A servo driver board on the back of a robot joint needs a cover that also takes the heat of its power transistors. We need 1,000 a year.

Datum: the housing's rear face and the joint axis, with x toward the sockets.

- Housing: recess 62.4 mm across, 1.6 mm deep; four M2 threads on a 64 mm circle at 45° to x, in 6.6 mm lands that the recess leaves standing. The threads run through 2.9 mm of metal, and the motor's rotor turns close behind.
- Housing screws: six M3 heads on the rear face, 5.5 mm across and 3 mm high, on a 74 mm circle, the first at 30° to x.
- Board: from 1.8 to 3.4 mm behind the face, 59.8 mm across, with a tab 14.8 mm wide reaching radius 38.1 on the side away from the sockets.
- Transistors: a row 35 mm long across x = −18, tops at 4.4. A soft pad 2.5 mm thick goes on them and wants a fifth of squeeze.
- Power socket: x = 18 to 29.8, y = −14 to 1, top at 5.7.
- USB-C socket: x = 22.1 to 29.4, y = 3.1 to 12.1, top at 6.7.
- Board screw heads reach 5.0.

Both sockets must accept their plugs from the side. Stay within 10 mm of height.

The pad decides the inside height. Squeezed from 2.5 to 2.0 mm on transistors at 4.4, it puts the roof's inner face at 6.4. With 1.6 mm of roof, the cover stands 8 mm high.

The USB socket reaches 6.7 and would hit that roof. From x = 21.3 outward the roof is therefore thinned to 1 mm, which leaves about 0.3 mm over the socket. A flat at x = 29.3 and a 30 mm wide opening bring both socket mouths to the outside.

I mill it from 6061-T6 plate, which conducts the heat well and needs no die at this number. The hollow's corners have a 2.2 mm radius for the cutter. The main wall is 2.1 mm; round the board's tab it is 1.1 mm.

Two lips, 0.8 mm high, centre the cover in the housing's recess. Four ears carry the M2 screws, with their heads sunk 4.8 mm deep. That leaves 3.2 mm under the heads, so a 6 mm screw reaches 2.8 mm into the housing and stops short of the rotor; a longer one must not be used.

The model, in CadQuery:

```python
"""Driver cover. The housing's rear face is at z = -23.5, and the cover stands behind it, down to z = -31.5."""

import math
import cadquery as cq

FINE_EDGE = 0.2
GLUE = 0.04  # play of the lips in the housing's recess, on the radius
Z_REAR = -23.5
Z_COVER = -31.5
RECESS_D = 62.4
COVER_D, COVER_FLAT, COVER_BLEND_R = 65, 29.3, 3
EAR_CIRCLE_D, EAR_COUNT, EAR_START, EAR_D, EAR_SINK_D, EAR_SINK_DEPTH = 64, 4, 45, 6.6, 4.2, 4.8
TAB_D, TAB_WIDTH, TAB_R, TAB_WALL = 79, 18.6, 2, 1.1
PORT_WIDTH, PORT_ROOF = 30, 1
SMALL_HOLE_D = 2.2
ROOM_D, ROOM_R = 60.8, 2.2
LIP_HEIGHT, LIP_SPAN, LIP_ANGLES = 0.8, 60, (90, 270)
COVER_ROOF, PORT_START = 1.6, 21.3  # the roof is thinned over the sockets from there on
Z_ROOF = Z_COVER + COVER_ROOF


def polar(radius, angle):
    return radius * math.cos(math.radians(angle)), radius * math.sin(math.radians(angle))


def at_height(z):
    return cq.Workplane("XY", origin=(0, 0, z))


def corner_at(diameter):
    """Picks the upright edges that stand on a circle."""
    return lambda e: abs(math.hypot(e.Center().x, e.Center().y) - diameter / 2) < 1e-3


def wedge(radius, span, angle):
    """Corners of a wedge about a direction."""
    return (0, 0), polar(radius, angle - span / 2), polar(1.5 * radius, angle), polar(radius, angle + span / 2)


def tab(diameter, width, height):
    """The tab on the -x side, with a round end."""
    end = at_height(Z_REAR).circle(diameter / 2).extrude(height)
    return at_height(Z_REAR).center(-TAB_D / 2, 0).rect(TAB_D / 2, width).extrude(height).intersect(end)


EAR_PLACES = EAR_CIRCLE_D / 2, EAR_START, 360, EAR_COUNT

flat = (
    at_height(Z_COVER)
    .center(COVER_FLAT, 0)
    .box(COVER_D, PORT_WIDTH, Z_REAR - Z_COVER, centered=(False, True, False))
)
cover = (
    at_height(Z_REAR)
    .circle(COVER_D / 2)
    .extrude(Z_COVER - Z_REAR)
    .polarArray(*EAR_PLACES)
    .circle(EAR_D / 2)
    .extrude(Z_COVER - Z_REAR)
    .union(tab(TAB_D, TAB_WIDTH, Z_COVER - Z_REAR))
    .cut(flat)
)
cover = cover.edges("|Z").filter(corner_at(TAB_D)).fillet(TAB_R)
cover = cover.edges("|Z and (not >X)").filter(corner_at(COVER_D)).fillet(COVER_BLEND_R)
cover = cover.faces("<Z").edges().chamfer(FINE_EDGE)

# The cover's hollow, running out through the socket opening
opening = at_height(Z_REAR).center(TAB_D / 4, 0).rect(TAB_D / 2, PORT_WIDTH).extrude(Z_ROOF - Z_REAR)
room = (
    at_height(Z_REAR)
    .circle(ROOM_D / 2)
    .extrude(Z_ROOF - Z_REAR)
    .polarArray(*EAR_PLACES)
    .circle(EAR_D / 2)
    .cutBlind(Z_ROOF - Z_REAR)
    .union(tab(TAB_D - 2 * TAB_WALL, TAB_WIDTH - 2 * TAB_WALL, Z_ROOF - Z_REAR))
    .union(opening)
    .edges("|Z")
    .fillet(ROOM_R)
)
port = (
    at_height(Z_ROOF)
    .center((PORT_START + TAB_D / 2) / 2, 0)
    .rect(TAB_D / 2 - PORT_START, PORT_WIDTH)
    .extrude(Z_COVER + PORT_ROOF - Z_ROOF)
    .edges("|Z")
    .fillet(ROOM_R)
)
cover = cover.cut(room).cut(port)

# Two lips centre it in the housing's recess
ring = at_height(Z_REAR).circle(RECESS_D / 2 - GLUE).circle(ROOM_D / 2).extrude(LIP_HEIGHT)
for angle in LIP_ANGLES:
    sector = at_height(Z_REAR).polyline(wedge(COVER_D, LIP_SPAN, angle)).close().extrude(LIP_HEIGHT)
    cover = cover.union(ring.intersect(sector))

from_behind = cq.Workplane(cq.Plane((0, 0, Z_COVER), (1, 0, 0), (0, 0, -1)))
result = (
    cover.copyWorkplane(from_behind)
    .polarArray(*EAR_PLACES)
    .cboreHole(SMALL_HOLE_D, EAR_SINK_D, EAR_SINK_DEPTH)
)
```
